Design a reduction gear for the middle of a servo's train. It spins on a fixed 1 mm steel pin and rests on a round 1.9 mm pad, whose top is z = 0. Another gear on the same pin stands on its upper end, at z = 2.35.

It is driven from +x, at 3.825 mm, by an acetal pinion: 10 teeth, module 0.15, shift +0.1, teeth from z = −0.1 to 0.95, ratio 41:10. Toward −x, at 4.2 mm, it drives an acetal wheel: 31 teeth, module 0.2, shift −0.3, from z = 0.95 to 2.0, ratio 31:11. That wheel is 6.5 mm across, and the first pinion's own, also from 0.95 up, 4.8 mm; both overlap this gear. Each gear, this one too, may float up 0.2 mm. All teeth have a 25° pressure angle.

The case leaves a round space of 6.72 mm. At stall the teeth carry 1.8 N in and 4.5 N out. Damp air, a trace of grease; 200,000 a year.

Both neighbours are acetal, and acetal wears better against a different plastic than against itself. The loads here are still small, so this gear can be nylon, PA6, injection moulded.

The ratios fix 41 teeth at module 0.15, which makes a wheel 6.42 mm across with 0.15 mm of room all round. Its face is only 0.6 mm, because the next wheel overlaps it and needs 0.35 mm of clearance above. The small end has 11 teeth of module 0.2, shifted outward by 0.3 to thicken their roots.

Those roots are the weak point. I estimate 42 MPa at stall with all play taken up, against about 45 where damp nylon yields, so they need a test in the damp state.

The small teeth end 0.05 mm below a plain ring, which carries the gear above at z = 2.35. The bore has 0.02 mm of play. Three gates sit in 0.2 mm dimples in the flat face, outside the pad.

CAD program (build123d, mm):

```python
"""Second gear."""

import math
from collections import namedtuple
from build123d import *

DECK = 12.3  # top of the gear deck
FIT = 0.02
SEAT_FIT = 0.01  # here, how far the plain ring lies inside the roots of the small teeth
END_PLAY = 0.2  # over each stack of gears; four sizes at most set it, so it lies between 0.08 and 0.32
ROOM = 0.15  # between what must not meet when the case is screwed shut
LEAD_IN = 0.1
Mesh = namedtuple("Mesh", "module pinion wheel shift face centres")
AXLE_PITCH = 4.2  # from the output's axis to this gear's pin, short enough for the wheels to fit inside the case
MESHES = [
    Mesh(0.15, 9, 30, 0.1, 0.7, 2.925),
    Mesh(0.15, 10, 41, 0.1, 0.6, 3.825),
    Mesh(0.2, 11, 31, 0.3, 1.05, AXLE_PITCH),
    Mesh(0.2, 13, 29, 0.2, 1.7, AXLE_PITCH),
    Mesh(0.25, 11, 23, 0.1, 2.95, AXLE_PITCH),
]
PRESSURE_ANGLE, BACKLASH, ROOT_GAP = 25, 0.03, 0.04
WHEEL_GAP, THRUST_RING_H = END_PLAY + ROOM, 0.05  # a wheel that floats up still clears the next
GATES, GATE_DIMPLE_D, GATE_DIMPLE_DEPTH = 3, 0.75, 0.2  # the gate stubs lie sunk in a ring of dimples
MAIN_GATE_R = 1.6
STACK = [DECK + ROOM + sum(mesh.face + WHEEL_GAP for mesh in MESHES[1:k]) for k in range(1, len(MESHES))]
LEVELS = [STACK[1], *STACK]  # underside of each wheel; the first gear stands pinion down, its wheel level with the third
MAIN_PIN_D = 1
ON = (Align.CENTER, Align.CENTER, Align.MIN)
UNDER = (Align.CENTER, Align.CENTER, Align.MAX)


def polar(radius, degrees):
    return radius * math.cos(math.radians(degrees)), radius * math.sin(math.radians(degrees))


def mouth(d, size=LEAD_IN):
    """A lead-in chamfer at the current locations, for a hole of diameter d that opens up or down."""
    Cone(d / 2 + size, d / 2 - size, 2 * size, align=ON, mode=Mode.SUBTRACT)
    Cone(d / 2 - size, d / 2 + size, 2 * size, align=UNDER, mode=Mode.SUBTRACT)


def root_radius(module, teeth, shift):
    return module * (teeth / 2 - 1 + shift) - ROOT_GAP


def tip_radius(module, teeth, shift):
    return module * (teeth / 2 + 1 + shift)


def wheel_shift(mesh):
    """The wheel's shift makes up the centre distance."""
    return mesh.centres / mesh.module - (mesh.pinion + mesh.wheel) / 2 - mesh.shift


def gear_outline(module, teeth, shift, turn):
    """Involute teeth with round roots; the middle of one tooth lies at the angle turn."""
    pressure = math.radians(PRESSURE_ANGLE)
    base = module * teeth / 2 * math.cos(pressure)
    root, tip = root_radius(module, teeth, shift), tip_radius(module, teeth, shift)
    foot = max(base, root + 0.35 * module)
    flank = (foot, foot + 0.45 * (tip - foot), tip)
    step = 360 / teeth

    def half_tooth(radius):
        roll = math.acos(base / radius)
        at_pitch = (math.pi / 2 + 2 * shift * math.tan(pressure) - BACKLASH / module / 2) / teeth
        return math.degrees(at_pitch + math.tan(pressure) - pressure - math.tan(roll) + roll)

    rising = [polar(r, -half_tooth(r)) for r in flank]
    falling = [polar(r, half_tooth(r)) for r in reversed(flank)]
    with BuildLine() as tooth:
        ThreePointArc(*rising)
        Line(rising[-1], falling[0])
        ThreePointArc(*falling)
        ThreePointArc(falling[-1], polar(root, step / 2), polar(foot, step - half_tooth(foot)))
    with BuildSketch() as gear:
        make_face([edge.rotate(Axis.Z, turn + k * step) for k in range(teeth) for edge in tooth.edges()])
    return gear.sketch


def pinion_outline(mesh, toward):
    """The pinion of a mesh, with a tooth toward its wheel."""
    return gear_outline(mesh.module, mesh.pinion, mesh.shift, toward)


def wheel_outline(mesh, toward):
    """The wheel of a mesh, with a gap toward its pinion."""
    return gear_outline(mesh.module, mesh.wheel, wheel_shift(mesh), toward + 180 / mesh.wheel)


def gate_dimples(radius):
    """A ring of dimples in the face at z = 0, each deeper than the stub of its gate."""
    with PolarLocations(radius, GATES):
        Cone(GATE_DIMPLE_D / 2, (GATE_DIMPLE_D - GATE_DIMPLE_DEPTH) / 2, GATE_DIMPLE_DEPTH, align=ON, mode=Mode.SUBTRACT)


stage = 1
axle_d = MAIN_PIN_D
driven_from = 0
drives_to = 180
height = LEVELS[3] - LEVELS[1]
gate_radius = MAIN_GATE_R

driven, driving = MESHES[stage], MESHES[stage + 1]
with BuildPart() as gear:
    extrude(wheel_outline(driven, driven_from), amount=driven.face)
    extrude(pinion_outline(driving, drives_to), amount=height - THRUST_RING_H)
    Cylinder(root_radius(driving.module, driving.pinion, driving.shift) - SEAT_FIT, height, align=ON)
    Cylinder((axle_d + FIT) / 2, height, align=ON, mode=Mode.SUBTRACT)
    mouth(axle_d + FIT)
    gate_dimples(gate_radius)

result = gear.part
```
